Turns a port's key motion into latch travel, inside a carrier door. Depths are from the door's face, radii from the key's axis.

The key, a T head of 13 x 4 mm, enters through a 2.5 mm cover and turns 90 degrees with at most 1.7 N m; upright is locked. Above and below, an acetal arm guided up and down carries a 5 mm pin, 3.1 to 6.1 deep. The pins must stand at radius 25 when locked and 16.5 when open. Allow 40 N an arm. A push on the arms must not unlock the door.

Behind is a round seat, 19.1 mm across, 10.2 to 12.6 deep. Two 4.4 mm pegs at radius 20, 115.5 degrees apart, are there to stop the turn. Fixed wedge posts with crests at radius 34 mark both end positions, which must hold by themselves. No grease. 6,000 a year.

Two eccentric slots in a disc give the 8.5 mm of travel. Each is an arc that meets radius 25 square to the radius, so at the locked end a push on the pin has no lever. The greatest lever on the way is 7.6 mm: 2 x 40 x 7.6 = 0.61 N m without friction. Dry, with a friction coefficient of about 0.25 at the pins, the lever grows to 13.8 mm: 2 x 40 x 13.8 = 1.1 N m, still under 1.7, with 0.6 left for the detents.

The disc is 3 mm thick with a radius of 33, and the slots are 5.5 wide for the 5 mm pins. Two sides are cut flat, and there the rim runs on as two spring fingers, 2.6 thick. Their noses reach radius 36.2, so they bend 2.2 mm over the posts and hold either end. That bending, over and over, and dry running on acetal are why I mould it in PEEK.

A 19 mm hub turns in the seat and holds the key's socket, 5.4 x 14.2 mm. A 4.4 mm lug at radius 20 runs between the pegs and limits the turn to 90 degrees.

CAD program (CadQuery, mm):

```python
"""Cam."""

from math import acos, atan2, cos, degrees, radians, sin, tan
import cadquery as cq

DRAFT, FINE_DRAFT = 1.2, 0.5  # the fine one for the key's socket and the lug
KEY_SLOT = (5.3, 14)
SEATS_D = 12.6
CAM_R, CAM_D, HUB_R, CAM_PIN, LOCKED_R, KEY_TURN = 33, (2.8, 5.8), 9.5, 5, 25, 90
STROKE = 8.5
LUG_AT, LUG_R = 20, 2.2
CAM_FLAT, FINGER_T, NOSE_AT, NOSE_R, NOSE_ANGLE = 22.5, 2.6, 34.7, 1.5, -16


def polar(radius, angle):
    return radius * cos(radians(angle)), radius * sin(radians(angle))


def block(z, width, height, depth, angle=DRAFT):
    """Drafted rectangular pads, ribs or pockets."""
    return cq.Workplane(origin=(0, 0, z)).rect(width, height).extrude(depth, taper=angle)


def peg(z, radius, depth, at=(0, 0), angle=DRAFT):
    """Drafted round bosses or holes."""
    top = radius - depth * tan(radians(angle))
    return cq.Workplane(obj=cq.Solid.makeCone(radius, top, depth, cq.Vector(*at, z), cq.Vector(0, 0, 1)))


def make_disc():
    """The flatted disc, whose rim runs on in two detent fingers."""
    inner = CAM_R - FINGER_T
    rim_corner = degrees(acos(CAM_FLAT / CAM_R))
    finger_root = degrees(acos(CAM_FLAT / inner))
    outline = cq.Workplane(origin=(0, 0, CAM_D[0])).moveTo(*polar(CAM_R, -rim_corner))
    for turn in (0, 180):
        outline = (
            outline.lineTo(*polar(inner, turn + finger_root))
            .threePointArc(polar(inner, turn + (finger_root + NOSE_ANGLE) / 2), polar(inner, turn + NOSE_ANGLE))
            .lineTo(*polar(CAM_R, turn + NOSE_ANGLE))
            .threePointArc(
                polar(CAM_R, turn + (NOSE_ANGLE + 180 - rim_corner) / 2),
                polar(CAM_R, turn + 180 - rim_corner),
            )
        )
    disc = outline.close().extrude(CAM_D[1] - CAM_D[0])
    return disc.edges("|Z").filter(lambda e: abs(abs(e.Center().x) - CAM_FLAT) < 0.01).fillet(0.8)


def make_track():
    """An arc from the locked end, where it runs square to the radius, to the end of the stroke."""
    end = LOCKED_R - STROKE
    centre = (LOCKED_R**2 - end**2) / (2 * LOCKED_R)
    radius = LOCKED_R - centre
    last = degrees(atan2(-centre, end))
    middle = (90 + last) / 2
    outer, inner = radius + (CAM_PIN + 0.5) / 2, radius - (CAM_PIN + 0.5) / 2
    return (
        cq.Workplane(origin=(0, centre, CAM_D[0]))
        .moveTo(0, outer)
        .threePointArc(polar(outer, middle), polar(outer, last))
        .tangentArcPoint(polar(inner, last), relative=False)
        .threePointArc(polar(inner, middle), (0, inner))
        .tangentArcPoint((0, outer), relative=False)
        .close()
        .extrude(CAM_D[1] - CAM_D[0])
    )


def make_cores(back):
    """Hollows the hub on both sides of the key socket."""
    depth = back - CAM_D[1]
    slope = depth * tan(radians(DRAFT))
    radius, rib = HUB_R - 1.8, KEY_SLOT[0] / 2 + 2
    web = (
        cq.Workplane("XZ")
        .polyline([(-rib - slope, CAM_D[1]), (rib + slope, CAM_D[1]), (rib, back), (-rib, back)])
        .close()
        .extrude(HUB_R, both=True)
    )
    return peg(CAM_D[1], radius - slope, depth, angle=-DRAFT).cut(web)


def make_cam():
    """Each slot is an eccentric arc, with its dead centre at the locked end. The rim runs on in two detent fingers.
    The cam is drawn halfway through its turn, 45 degrees from locked."""
    locked = KEY_TURN / 2
    axis = (0, 0, 0), (0, 0, 1)
    noses = (
        cq.Workplane(origin=(0, 0, CAM_D[0]))
        .polarArray(NOSE_AT - NOSE_R, NOSE_ANGLE, 360, 2)
        .slot2D(4 * NOSE_R, 2 * NOSE_R)
        .extrude(CAM_D[1] - CAM_D[0])
    )
    cam = make_disc().union(noses)
    track = make_track()
    for turn in (0, 180):
        cam = cam.cut(track.rotate(*axis, locked + turn))
    back = SEATS_D - 0.1
    cam = cam.union(peg(CAM_D[1], HUB_R, back - CAM_D[1]))
    cam = cam.union(peg(CAM_D[1], LUG_R, 3, (LUG_AT, 0), angle=FINE_DRAFT))  # runs between the stops
    cam = cam.cut(make_cores(back).rotate(*axis, locked))
    socket = block(CAM_D[0], KEY_SLOT[0] + 0.1, KEY_SLOT[1] + 0.2, back - CAM_D[0] - 1.2, angle=FINE_DRAFT)
    cam = cam.cut(socket.rotate(*axis, locked))  # socket for the SEMI E62 key
    mouth = block(CAM_D[0], KEY_SLOT[0] + 1.7, KEY_SLOT[1] + 1.7, 1, angle=45)
    return cam.cut(mouth.rotate(*axis, locked))


result = make_cam()
```
